This is the lid of a small junction box, through which an operator trims twelve channels with a screwdriver, at two trimmers each. Datum: the middle of the box's lower front edge; X across, Y back, Z up.

The lower half is a folded U, 85 mm deep: floor 1 mm thick, sides 70 mm apart inside and 45 mm high, 1 mm radius in its bends. The lid closes front, top and back.

Upright trimmers stand at X ±16.2 and ±31.2, in six rows from Y 6.5 at 8.9 mm pitch. A 5 mm lamp is at X 0, Y 51. A 37-way D-sub socket lies across at Y 70: rear shell 57.7 x 10.7 mm, jack posts 63.5 mm apart. The posts screw into an angle right under the top, which takes the plug's pull. The angle also has 3.4 mm holes at X ±29, Y 60, to hold the lid.

It must lift off with the socket attached. One a year, painted.

With the plug's pull taken by the angle, the lid mainly has to keep fingers out, so 1 mm sheet is enough. It is 5052-H32, cut by laser with every opening in the flat, then folded twice into front, top and back.

The width is 69.4 mm, which leaves 0.3 mm to each side wall for paint and folding error. The front reaches down and stands on the floor. Its lower corners are notched by 1.2 mm, because the other half's bends would hold it up there. The back stops 0.8 mm above the floor.

Twenty-four 4.6 mm holes guide a screwdriver to the trimmers. The outer ones leave 1.2 mm of metal at the edge. The lamp has a 6 mm hole. The D-sub's opening is 59.1 x 11.4 mm with rounded corners, and its jack posts pass 3.1 mm holes.

Two 3 mm holes take studs, pressed in flush, that hold lid and angle together. They come off as one unit.

The model, in FreeCAD:

```python
"""Box cover."""

import math

import FreeCAD as App
import Part
from FreeCAD import Vector

SIDES = (-1, 1)
AXES = ("swing", "lift", "twist", "elbow", "roll", "paw")
BOX_W, BOX_H, SHEET, BEND_R, COVER_PLAY = 72, 45, 1, 1, 0.3
BOX_D = 85
COVER_W = BOX_W - 2 * (SHEET + COVER_PLAY)
COVER_FOOT = 1.8
COVER_TOE = 1.2
ANGLE_TOP = BOX_H - SHEET
COVER_STUDS = [(side * 29, 60) for side in SIDES]
TRIM_X, TRIM_FIRST, TRIM_PITCH, TRIM_HOLE = (16.2, 31.2), 6.5, 8.9, 4.6
TRIMMERS = [(side * x, TRIM_FIRST + row * TRIM_PITCH) for side in SIDES for row in range(len(AXES)) for x in TRIM_X]
LAMP_Y, LAMP_HOLE = 51, 6
DSUB_Y = 70
DSUB_SCREWS = 63.5
DSUB_CUT = (60.1, 11.4)
DEE_ANGLE, DEE_R = 80, 2.5
JACK_POSTS = [(side * DSUB_SCREWS / 2, DSUB_Y) for side in SIDES]
COVER_TOP_HOLES = [((0, LAMP_Y), LAMP_HOLE), *((at, TRIM_HOLE) for at in TRIMMERS), *((at, 3.1) for at in JACK_POSTS), *((at, 3) for at in COVER_STUDS)]


def block(x, y, z):
    """A box between two limits on each axis."""
    return Part.makeBox(x[1] - x[0], y[1] - y[0], z[1] - z[0], Vector(x[0], y[0], z[0]))


def bent_block(x, y, z, radius):
    """A block with its two top edges along x rounded."""
    body = block(x, y, z)
    bends = [e for e in body.Edges if e.BoundBox.ZMin > z[1] - 0.01 and e.BoundBox.YLength < 0.01]
    return body.makeFillet(radius, bends)


def dee(width, depth, z0, z1, y=0):
    """The D-sub's section, between two heights."""
    low, high = y - depth / 2, y + depth / 2
    half = width / 2
    half_top = half - depth / math.tan(math.radians(DEE_ANGLE))
    corners = [(-half, low), (half, low), (half_top, high), (-half_top, high)]
    points = [Vector(px, py, z0) for px, py in corners]
    section = Part.Face(Part.makePolygon(points + points[:1]))
    body = section.extrude(Vector(0, 0, z1 - z0))
    uprights = [e for e in body.Edges if e.BoundBox.ZLength > (z1 - z0) / 2]
    return body.makeFillet(DEE_R, uprights)


outer = BEND_R + SHEET
width = (-COVER_W / 2, COVER_W / 2)
cover = bent_block(width, (0, BOX_D), (COVER_FOOT, BOX_H), outer)
cover = cover.cut(bent_block(width, (SHEET, BOX_D - SHEET), (COVER_FOOT, ANGLE_TOP), BEND_R))
toe = block((COVER_TOE - COVER_W / 2, COVER_W / 2 - COVER_TOE), (0, SHEET), (SHEET, COVER_FOOT))
cover = cover.fuse(toe).removeSplitter()

cuts = [Part.makeCylinder(d / 2, SHEET, Vector(x, y, ANGLE_TOP)) for (x, y), d in COVER_TOP_HOLES]
cuts.append(dee(*DSUB_CUT, ANGLE_TOP, BOX_H, DSUB_Y))
cover = cover.cut(cuts)

result = cover
Part.show(result)
```
